Between the two end caps of a 60 mm square servo motor, 65 mm apart, a body must hold the stator, carry off 75 W and take 3.81 N m, at up to 110 °C and IP65. From its front end (z = 0; x across, y up) it receives a 52.97 mm spigot in front and a 53.88 mm one behind, each 4 mm long with an O-ring; a 54 mm stator from the rear, its iron at z 17.5 to 53.5 behind a 52.8 mm nose; four M3 through screws at (26, -17.2) and quarter turns; 3 mm dowels at (26, 17.2); and, outside, 8.5 mm screw heads on a 70 mm circle at 45 degrees. On top sits a 23 x 26 mm socket at z 48, x -5, with M2 screws at ±8.2 along and ±9.7 across, a comb that enters at x -12.4 to -1, z 45.5 to 50.6, with three 1.2 mm phase leads behind it, an M3 earth screw at z 42.2, x -8.3, and a 2.5 mm clocking pin at z 42, x 0. Yearly need: 50,000.

Everything long in this part runs parallel to the axis, so it is an extrusion in 6063-T6, sawn, faced and bored. The profile brings the four 3.4 mm screw channels and two dowel channels with it. A casting's draft would eat into a wall that is only about 3 mm thick.

Four ridges reach the 60 mm square. Between them the outside drops to a radius of 29.9 mm, clear of the mounting screws' heads.

The stator seat is bored to 53.91 mm, a shrink fit of 0.09 on 54, of which 0.035 is left at 110 °C. It stops at a shoulder at z 17.5, where the bore narrows to 53. Both ends open in a mouth 1.1 mm long that leads the O-rings in.

The ridges' shoulders slope, so the socket's place is milled 0.4 mm deep to give its gasket a full flat. Left unpainted, the same flat is the earth contact. A slot 12.1 x 15.2 mm lets the phase leads through.

The part in CadQuery (millimetres):

```python
"""Housing. A station is a distance along the shaft from the motor's mounting face; the housing's front end, z = 0, lies at station 7."""

import math
import cadquery as cq

FRAME = 60
FLANGE_T = 7
JOINT_AT = 72  # housing to rear bracket
FLAT_HALF, RIDGE_HALF, SHOULDER_DROP = 15, 20.2, 0.5
RELIEF_R = 29.9  # ridges and relief clear the heads of the M5 mounting screws
BODY_SCREW_AT = (26, -17.2)  # one in each side, a quarter turn apart
BODY_SCREW_HOLE = 3.4
DOWEL_GRIP = 0.02
DOWEL_AT = (26, 17.2)
DOWEL_CHANNEL = 3.3
FRONT_BORE = 53
MOUTH_W, MOUTH_L = 0.4, 1.1  # 20 degrees: leads a greased O-ring into its bore
STATOR_D = 54
SHRINK_FIT = 0.09  # 0.035 is left with the housing at 110 C; heated to 180 C it is 0.11 wider than the stator
STACK_AT = 24.5
CLOCK_AT = 49
CLOCK_D = 2.5
POWER_AT = (55, -5)
POWER_SCREWS = (16.4, 19.4)
POWER_SEAT_SIZE, POWER_SEAT_R, POWER_SEAT_DEPTH = (23.6, 26.6), 2.8, 0.4
LEAD_SLOT, LEAD_SLOT_W, LEAD_SLOT_R = (52.3, 64.4), 15.2, 2.2
EARTH_AT = (49.2, -8.3)
HOUSING_L = JOINT_AT - FLANGE_T


def polar(r, angle):
    return r * math.cos(math.radians(angle)), r * math.sin(math.radians(angle))


def turned(point, angle):
    """A point turned about the origin."""
    c, s = polar(1, angle)
    return point[0] * c - point[1] * s, point[0] * s + point[1] * c


BODY_SCREWS = [turned(BODY_SCREW_AT, 90 * k) for k in range(4)]
POWER_CORNERS = [(POWER_AT[0] + i * POWER_SCREWS[0] / 2, POWER_AT[1] + j * POWER_SCREWS[1] / 2) for i in (-1, 1) for j in (-1, 1)]


def body(length):
    """Four ridges with sloped shoulders on a round body: the outside of housing and bracket."""
    top = FRAME / 2
    ridge = [(RIDGE_HALF, top - SHOULDER_DROP), (FLAT_HALF, top), (-FLAT_HALF, top), (-RIDGE_HALF, top - SHOULDER_DROP)]
    section = (
        cq.Sketch()
        .polygon(ridge + [(-x, -y) for x, y in ridge] + ridge[:1])
        .vertices(">Y or <Y")
        .fillet(3)
        .reset()
        .vertices(">X or <X")
        .fillet(1)
        .reset()
    )
    bar = cq.Workplane("XY").placeSketch(section).extrude(length)
    return (
        cq.Workplane("XY")
        .circle(RELIEF_R)
        .extrude(length)
        .union(bar)
        .union(bar.rotate((0, 0, 0), (0, 0, 1), 90))
        .edges("|Z")
        .filter(lambda e: abs(math.hypot(e.Center().x, e.Center().y) - RELIEF_R) < 0.01)
        .fillet(2.5)
    )


STATOR_SEAT_D = STATOR_D - SHRINK_FIT
HOUSING_BORE = [(STATOR_SEAT_D / 2 + MOUTH_W, HOUSING_L), (STATOR_SEAT_D / 2, HOUSING_L - MOUTH_L), (STATOR_SEAT_D / 2, STACK_AT - FLANGE_T),
                (FRONT_BORE / 2, STACK_AT - FLANGE_T), (FRONT_BORE / 2, MOUTH_L), (FRONT_BORE / 2 + MOUTH_W, 0)]


def top_plane(z0, height=FRAME / 2):
    """The top of a body piece whose z = 0 lies at station z0: x is the station, y runs across."""
    return cq.Plane(origin=(0, height, -z0), xDir=(0, 0, 1), normal=(0, 1, 0))


def top_pocket(center, size, radius, depth):
    """A rounded rectangular pocket, sunk from the top of the housing."""
    return (
        cq.Workplane(top_plane(FLANGE_T))
        .center(*center)
        .rect(*size)
        .extrude(-depth)
        .edges("|Y")
        .fillet(radius)
    )


def top_holes(points, diameter, depth=10):
    """Round holes, sunk from the top of the housing."""
    return cq.Workplane(top_plane(FLANGE_T)).pushPoints(points).circle(diameter / 2).extrude(-depth)


# the extrusion's outside, with four screw channels and two for dowels
housing = (
    body(HOUSING_L)
    .cut(cq.Workplane("XY").pushPoints(BODY_SCREWS).circle(BODY_SCREW_HOLE / 2).extrude(HOUSING_L))
    .cut(cq.Workplane("XY").pushPoints([DOWEL_AT, turned(DOWEL_AT, 180)]).circle(DOWEL_CHANNEL / 2).extrude(HOUSING_L))
)
# stator seat with its shoulder, and the two registers
housing = housing.cut(
    cq.Workplane("XZ")
    .polyline([(0, 0), (0, HOUSING_L), *HOUSING_BORE])
    .close()
    .revolve(360, (0, 0), (0, 1))
)
# a flat seat for the power socket's gasket, left bare for the earth tag
housing = housing.cut(top_pocket(POWER_AT, POWER_SEAT_SIZE, POWER_SEAT_R, POWER_SEAT_DEPTH))
# way for the phase leads, threads of socket and earth screw, and the hole of the stator's clocking pin
housing = (
    housing
    .cut(top_pocket((sum(LEAD_SLOT) / 2, POWER_AT[1]), (LEAD_SLOT[1] - LEAD_SLOT[0], LEAD_SLOT_W), LEAD_SLOT_R, 10))
    .cut(top_holes(POWER_CORNERS, 2))
    .cut(top_holes([EARTH_AT], 3))
    .cut(top_holes([(CLOCK_AT, 0)], CLOCK_D - DOWEL_GRIP))
)

result = housing
```
